Under a swing's pine beam hangs an eye bolt, and between the two I want a piece that protects the wood and stops the eye from turning.

Measured from the bolt's axis: the bolt has a 30 mm shoulder, and its 9.525 mm shank leaves that shoulder with a 3 mm root radius. The beam has a 10 mm hole for the shank. A second 10 mm hole, 18 mm deep, is 25.5 mm away across the beam. The beam's side face is 44.5 mm away.

A nut on top pulls the joint together with about 3 kN. At every full swing the rope pulls the eye 368 N sideways, 37.5 mm below the shoulder, to and fro across the beam. The shoulder must stay seated. Outdoors; 4,000 a year.

The shoulder alone is too small for pine. Over its 30 mm the nut's 3 kN gives 4.8 MPa, but the sideways pull rocks it with 13.8 Nm, or 5.3 MPa at the edge, so it would lift at every swing. A plate 40 mm square and 3.42 mm thick lowers the pressure to 2.4 MPa, with rocking of about 2 MPa. It stays seated.

It is stamped from S235, which can be welded to the shoulder's rim. That weld only stops the eye from turning; the rope's pull doesn't go through it. The 16 mm hole clears the root radius, 15.5 mm across at the shoulder.

A 7 mm wide tongue on one side is bent up and stands 16 mm into the beam's second hole, 2 mm short of its bottom. That keeps the eye in line without another screw. The plate's corners are rounded to 14 mm, and the finish is zinc flake.

The part in FreeCAD (millimetres):

```python
"""Eye washer. The hanger's collar: the nut draws it flat against the beam."""

import math

import FreeCAD as App
import Part
from FreeCAD import Vector

COLLAR, COLLAR_T, COLLAR_R, COLLAR_HOLE = 40, 3.42, 14, 16  # the eye's washer; its hole clears the shank's root
TAB_Y, TAB_W, TAB_H, TAB_R = 25.5, 7, 16, 3.5  # its tab stands in a second hole and keeps the eye in line with the beam

plate = Part.makeBox(COLLAR, COLLAR, COLLAR_T, Vector(-COLLAR / 2, -COLLAR / 2, 0))
corners = [e for e in plate.Edges if e.BoundBox.ZLength > COLLAR_T / 2]
plate = plate.makeFillet(COLLAR_R, corners)
plate = plate.cut(Part.makeCylinder(COLLAR_HOLE / 2, COLLAR_T + 2, Vector(0, 0, -1)))


# the tongue, its bend and the standing tab, drawn from the side
def side(y, z):
    return Vector(-TAB_W / 2, y, z)


def bend_middle(radius):
    d = radius * math.sqrt(0.5)
    return side(TAB_Y - TAB_R + d, COLLAR_T + TAB_R - d)


p1 = side(COLLAR / 2 - TAB_R, 0)
p2 = side(TAB_Y - TAB_R, 0)
p3 = side(TAB_Y + COLLAR_T, COLLAR_T + TAB_R)
p4 = side(TAB_Y + COLLAR_T, COLLAR_T + TAB_H)
p5 = side(TAB_Y, COLLAR_T + TAB_H)
p6 = side(TAB_Y, COLLAR_T + TAB_R)
p7 = side(TAB_Y - TAB_R, COLLAR_T)
p8 = side(COLLAR / 2 - TAB_R, COLLAR_T)
profile = Part.Wire([
    Part.LineSegment(p1, p2).toShape(),
    Part.Arc(p2, bend_middle(TAB_R + COLLAR_T), p3).toShape(),
    Part.LineSegment(p3, p4).toShape(),
    Part.LineSegment(p4, p5).toShape(),
    Part.LineSegment(p5, p6).toShape(),
    Part.Arc(p6, bend_middle(TAB_R), p7).toShape(),
    Part.LineSegment(p7, p8).toShape(),
    Part.LineSegment(p8, p1).toShape(),
])
tab = Part.Face(profile).extrude(Vector(TAB_W, 0, 0))

washer = plate.fuse(tab).removeSplitter()

# the inner corners where the tongue leaves the plate
roots = [Vector(x, COLLAR / 2, COLLAR_T / 2) for x in (-TAB_W / 2, TAB_W / 2)]
tongue_root = [
    e for e in washer.Edges
    if any(e.CenterOfMass.distanceToPoint(p) < 0.01 for p in roots)
]

result = washer.makeFillet(COLLAR_T / 2, tongue_root)
Part.show(result)
```
